Teachers change the battery of a classroom robot through an opening at the left of its waist. This part closes it and must come off with one screw, undone from the front.

The opening lies between two 2 mm plates, inner faces 38 mm apart, with matching slanted edges. Datum: the lower end of the edge; u along it, v inward.
- Back plate: a slot 8.6 × 3 mm, centred at u 7, from v −0.2 to 2.8.
- Front plate: a 2.6 mm hole at u −7, v 0.5. A cover hides the plate further up. An M2 screw comes from the front; a nut can't be held behind.
- Two 8 mm wide foam blocks on the inside, from u 0 to 14, centred 5 mm either side of the middle, stop an 88 g battery, at 50 g of deceleration in a fall.
- Yearly need: 1,000, painted.

One screw in front means that the back must hold by shape. An 8 mm tongue goes through the back plate's slot and stands 1 mm out behind. It enters with the door held at a slant, then the door swings shut. The shoulders beside the tongue stop 2 mm short of the plate, to leave room for that swing.

In front, a wall folds inward against the plate. It runs on into a toe that reaches the hole at u −7, with 3 mm from the hole's centre to the toe's edge. The toe is tapped M2, since no nut can be held, and 2 mm aluminium 5052 gives one diameter of thread. The battery's 0.088 × 9.81 × 50 = 43 N is shared by tongue and screw.

The web is 14 mm long, as the foam needs. Laser cutting and one bend make the piece, and 0.2 mm of play in front takes the paint.

The model, in FreeCAD:

```python
"""Battery door, with a tongue behind and a tapped toe in front.
x is u and z is v, from the lower end of the slanted edge; y runs backward from midway between the plates."""

import math

import FreeCAD as App
import Part
from FreeCAD import Vector

T = 1.5  # only the default of bend(); the door is of FRAME_T
FRAME_T = 2  # sheet of the door and of both plates: the tapped hole is one diameter deep
FRAME_R = FRAME_T
FRAME_BEND = FRAME_R + FRAME_T
FRAME_RELIEF = FRAME_T
M2 = 2
FORK_PLAY = 0.2  # between the door's bent wall and the front plate
OUT_FACE, IDLE_FACE = 18, -20
CASE_HALF = (OUT_FACE - IDLE_FACE) / 2
FORK_IN = CASE_HALF - FORK_PLAY
WAIST_L = 14
WAIST_TAB = 9
DOOR_SCREW, DOOR_TOE, DOOR_TONGUE, DOOR_GAP = (-7, 0.5), 3, 8, 2  # the toe's rim round the screw; the tongue's width; the gap from its shoulders to the plate
COVER_RIM = CASE_HALF + FRAME_T


def outline(*corners):
    """Returns the face of a polygon in XY; a corner with a third number is rounded to that radius."""
    points = [Vector(c[0], c[1], 0) for c in corners]
    bends = []
    for i, (c, p) in enumerate(zip(corners, points)):
        if len(c) == 2:
            bends.append((p,))
            continue
        radius = c[2]
        a = (points[i - 1] - p).normalize()
        b = (points[(i + 1) % len(points)] - p).normalize()
        half = a.getAngle(b) / 2
        start = p + a * (radius / math.tan(half))
        middle = p + (a + b).normalize() * (radius / math.sin(half) - radius)
        end = p + b * (radius / math.tan(half))
        bends.append((start, middle, end))
    edges = []
    for i, arc in enumerate(bends):
        edges.append(Part.LineSegment(bends[i - 1][-1], arc[0]).toShape())
        if len(arc) == 3:
            edges.append(Part.Arc(*arc).toShape())
    return Part.Face(Part.Wire(edges))


def bend(start, end, a, b, t=T):
    """Returns the bend whose axis runs from start to end, between two walls of thickness t whose outsides face a and b."""
    start, end, a, b = (Vector(*v) for v in (start, end, a, b))
    strip = Part.Face(Part.makePolygon([start + a * t, end + a * t, end + a * (2 * t), start + a * (2 * t), start + a * t]))
    return strip.revolve(start, a.cross(b), math.degrees(a.getAngle(b)))


flat, shoulder, tip, (u, v) = FORK_IN - FRAME_BEND, CASE_HALF - DOOR_GAP, COVER_RIM + 1, DOOR_SCREW
low, high = (WAIST_L - DOOR_TONGUE) / 2, (WAIST_L + DOOR_TONGUE) / 2
toe = [(u / 2, WAIST_TAB, 2), (u - DOOR_TOE, v + DOOR_TOE, 2), (u - DOOR_TOE, v - DOOR_TOE, 2.5), (u + DOOR_TOE, v - DOOR_TOE, 2.5), (-FRAME_RELIEF, FRAME_BEND, 1)]

door = outline((0, -flat), (WAIST_L, -flat), (WAIST_L, shoulder, 1), (high, shoulder, 0.5), (high, tip, 1), (low, tip, 1), (low, shoulder, 0.5), (0, shoulder, 1)).extrude(Vector(0, 0, FRAME_T))
corner = bend((0, -flat, FRAME_BEND), (WAIST_L, -flat, FRAME_BEND), (0, 0, -1), (0, -1, 0), FRAME_T)

# The front wall is drawn flat, then stood up with its outside at -FORK_IN
wall = outline((WAIST_L, FRAME_BEND), (WAIST_L, WAIST_TAB, 1.5), *toe).extrude(Vector(0, 0, FRAME_T))
wall = wall.cut(Part.makeCylinder(M2 / 2, FRAME_T + 2, Vector(u, v, -1)))
wall.rotate(Vector(0, 0, 0), Vector(1, 0, 0), 90)
wall.translate(Vector(0, FRAME_T - FORK_IN, 0))

result = door.multiFuse([corner, wall]).removeSplitter()
Part.show(result)
```
